- Job: carry the motor and encoder cables across the open middle of a placement machine's steel frame.
- It spans two walls whose inner faces are 1,060 mm apart.
- Datum: the axis of the cable hole in each wall. The holes are 70 mm wide and face each other; a sleeve leaves 67 mm.
- Four cables of 8 mm and three of 4 mm lie side by side. The lowest runs with its axis 20 mm under the datum.
- Someone may lean on it during service: 200 N at mid-span, sagging no more than 2 mm.
- Cables are laid in from above.
- 300 a year.

An open channel lets the cables be laid in from above, and its sides give the stiffness that a flat strip lacks. I fold it from 2 mm DC01 sheet, 80 mm wide and 36 mm high, and weld its ends to the walls.

The floor's upper face lies 26 mm under the hole's axis. The lowest cable's underside is at 24 mm, so it runs in without a kink. Inside there are 76 mm, against 44 mm of cables side by side.

With 200 N in the middle and free ends, the section of 37,000 mm⁴ sags 0.64 mm and sees 38 MPa. One laser-cut blank and two bends are all the work, and no tool is needed.

The model, in CadQuery:

```python
"""Cable tray. Carries the motor cables from wall to wall.
Drawn where it stands in the machine: the axis of the wall holes runs along X at y = 220, z = 400, and x = 0 is midway between the walls."""

import cadquery as cq

WALL_X = (530, 555)
WALL_PORTS = [(220, 400, 70), (-200, 720, 50), (-500, 640, 40)]   # cable ways as (y, z, diameter)

y, z, _ = WALL_PORTS[0]
t = 2
length, width, height = 2 * WALL_X[0], 80, 36

channel = (
    cq.Workplane("XY", origin=(0, y, z - 28 + t))
    .box(length, width - 2 * t, height - t, centered=(True, True, False))
    .faces("<Z").edges("|X").fillet(t)
)

result = (
    cq.Workplane("XY", origin=(0, y, z - 28))
    .box(length, width, height, centered=(True, True, False))
    .faces("<Z").edges("|X").fillet(2 * t)
    .cut(channel)
)
```
